All electrical lines and the laser fibre enter the machine at one plate on the rear panel. The panel has a window 330 wide and 150 high. About the window's centre, M5 nuts sit at x = ±178, z = ±93.

Inside, the loom lies in seven columns and three rows, and the lines should not cross. From negative to positive x:
- bottom: M25, M25, M12, M16, M16, M16, fibre
- middle: M25, M20, empty, empty, M12, M16, M25
- top: M25, M16, M20, empty, empty, M20, M12

Each fitting has a 10 mm male thread and a hexagon 4 mm wider than its thread. All threads are fine: 1 mm pitch for M12 and 1.5 mm for the rest. The fibre's gland is M40 with a 46 mm hexagon and its own nut behind; the fibre's plug, 34 mm across without its water nipples, goes through the hole first. A snagged lead may pull 200 N. The plate must be earthed through its screws. 200 a year.

The openings keep the loom's order, so what remains is their pitch. The tightest neighbours are the fibre gland, 26.6 mm from centre to corner, and the M25 above it, 16.7. Together that is 43.3, so the grid is 44 mm both ways. The gland then reaches 159 mm from the middle, inside the window's 165.

The plate is 6 mm S235, laser cut to 380 x 210 with 8 mm corners. Sixteen openings are tapped for their fittings, and 6 mm gives the coarsest of them four turns. This saves loose nuts in a cramped place. Only the fibre's opening is plain, at 40.5 mm.

Four 5.5 mm holes take the M5 screws, on serrated washers that bite through the paint for the earth. A 200 N pull bends the plate over the 356 mm between its screws. The third column is the weakest, with 16,700 N mm on 1,070 mm³, or 16 MPa.

The part in CadQuery (millimetres):

```python
"""Socket plate."""

import cadquery as cq

SIDES = (1, -1)  # right, left
CLEAR = {3: 3.4, 4: 4.5, 5: 5.5, 6: 6.6, 8: 9, 10: 11}
SOCKET_PLATE = (380, 210, 6)
SOCKET_PITCH = 44
SOCKETS = [((k % 7 - 3) * SOCKET_PITCH, (k // 7 - 1) * SOCKET_PITCH) for k in range(21)]
FIBRE_WAY, DAMPER_WAY, VALVE_WAY, MONITOR_WAY, EARTH_WAY, STOP_WAY, GLAND_D = 6, 8, 11, 13, 19, 20, 40  # the QBH plug passes the gland's hole before its nipples are screwed in
SOCKET_KINDS = {"Motor socket": (25, (0, 1, 7, 14)), "Encoder socket": (16, (4, 5, 12, 15)), "Panel socket": (20, (16,)), "Sensor socket": (12, (2,)), "Focus socket": (16, (3,)), "Damper socket": (20, (DAMPER_WAY,)),
                "Valve socket": (12, (VALVE_WAY,)), "Stop socket": (12, (STOP_WAY,)), "Monitor gland": (25, (MONITOR_WAY,)), "Earth terminal": (20, (EARTH_WAY,))}  # thread and ways; sockets of one thread have different inserts, so that no plug fits another's
SOCKET_PLATE_SCREWS = [(u * 178, v * 93) for u in SIDES for v in SIDES]

size = SOCKET_PLATE
screws = SOCKET_PLATE_SCREWS
places = SOCKETS
openings = [*SOCKET_KINDS.values(), (GLAND_D + 0.5, (FIBRE_WAY,))]

plate = cq.Workplane("XZ").rect(*size[:2]).extrude(-size[2]).edges("|Y").fillet(8)
for d, ways in openings:
    plate = plate.pushPoints([places[k] for k in ways]).hole(d)
plate = plate.pushPoints(screws).hole(CLEAR[5])

result = plate
```
